- A robot base has an open slot all round, through which a laser scanner looks. This part hides the wiring and supports inside the slot.
- Datum: base axis and the slot's floor; x forward.
- The slot is 44 mm high, between two flat plates held apart by four spacers. The spacers are 20 mm in diameter and stand at (±60, ±105).
- Wires rise through grommets that reach out to a radius of 141 mm.
- The scanner is centred at x = 205 and its case starts at x = 176. It needs a clear view of at least 240°. Its lead, a 3 mm USB cable with moulded plugs, comes out at the back, 8 mm above the floor.
- The plates' clamping force must stay in the spacers.
- No load but its own weight; it must not turn or rattle about.
- One per robot, 40 a year.

The view settles the radius. From 205 mm out, a ring of 145 mm radius hides asin(145/205) = 45° to each side of straight back, so 270° stay clear. With a 3 mm wall the inside radius is 142, just outside the grommets.

I print it in PA12 and paint it black. Printing gives a closed ring with its holding eyes in one piece, without a tool.

The ring is 43.7 mm high. The 0.3 mm left over keeps it from being clamped, so the spacers alone set the plates' distance. Four eyes on short arms, 8 mm high, reach inward and fit round the spacers with 0.3 mm of play. They centre the ring and stop it turning, so it needs no screws: it drops over the spacers before the upper plate goes on. With 0.3 mm of play sideways and 0.3 mm upward it would still rattle, though, so a dab of neutral-curing silicone on top of each eye, against its spacer, holds it. The dabs go on before the upper plate does, and stay well below it, so the clamping force still runs through the spacers alone.

A slot at the front, 9 mm wide and open to the lower edge, is there for the scanner's lead. A closed 9 mm hole would pass the 3 mm cable but not the USB plugs, which are 10 mm wide and more over their moulding; with the slot, the ring drops over the lead. Its round top ends 12.5 mm up, so the lead, 8 mm up, has 3 mm free to each side.

The model, in FreeCAD:

```python
"""Slot liner. z counts from the ground under the robot; the slot's floor is at z = 201."""

import math
import FreeCAD as App
import Part
from FreeCAD import Vector


def on_grid(x, y, z, at=(0, 0)):
    return [Vector(at[0] + i * x / 2, at[1] + j * y / 2, z) for i in (-1, 1) for j in (-1, 1)]


FLOOR_Z = 197
TRAY_Z = 245
FLOOR_T = 4
FLOOR_TOP = FLOOR_Z + FLOOR_T
POST_AT = (120, 210)
LINER_R = 145
SPACER_L = TRAY_Z - FLOOR_TOP

base = Vector(0, 0, FLOOR_TOP)
liner = Part.makeCylinder(LINER_R, SPACER_L - 0.3, base)
liner = liner.cut(Part.makeCylinder(LINER_R - 3, SPACER_L - 0.3, base))

# eyes round the spacers, held by a dab of silicone each
eyes = []
holes = []
for p in on_grid(*POST_AT, FLOOR_TOP):
    tab = Part.makeBox(19, 12, 8, Vector(LINER_R - 11 - 19 / 2, -12 / 2, FLOOR_TOP))
    tab.rotate(Vector(0, 0, 0), Vector(0, 0, 1), math.degrees(math.atan2(p.y, p.x)))
    eyes += [tab, Part.makeCylinder(13.5, 8, p)]
    holes.append(Part.makeCylinder(10.3, 8, p))
liner = liner.multiFuse(eyes).cut(holes).removeSplitter()

# for the scanner's lead, 8 up; open below, so the ring drops over it
x = LINER_R - 5
r = 9 / 2
low_left = Vector(x, -r, FLOOR_TOP - 8)
low_right = Vector(x, r, FLOOR_TOP - 8)
top_right = Vector(x, r, FLOOR_TOP + 8)
top_left = Vector(x, -r, FLOOR_TOP + 8)
lead = Part.Wire([
    Part.LineSegment(low_left, low_right).toShape(),
    Part.LineSegment(low_right, top_right).toShape(),
    Part.Arc(top_right, Vector(x, 0, FLOOR_TOP + 8 + r), top_left).toShape(),
    Part.LineSegment(top_left, low_left).toShape(),
])
liner = liner.cut(Part.Face(lead).extrude(Vector(6, 0, 0))).removeSplitter()

result = liner
Part.show(result)
```
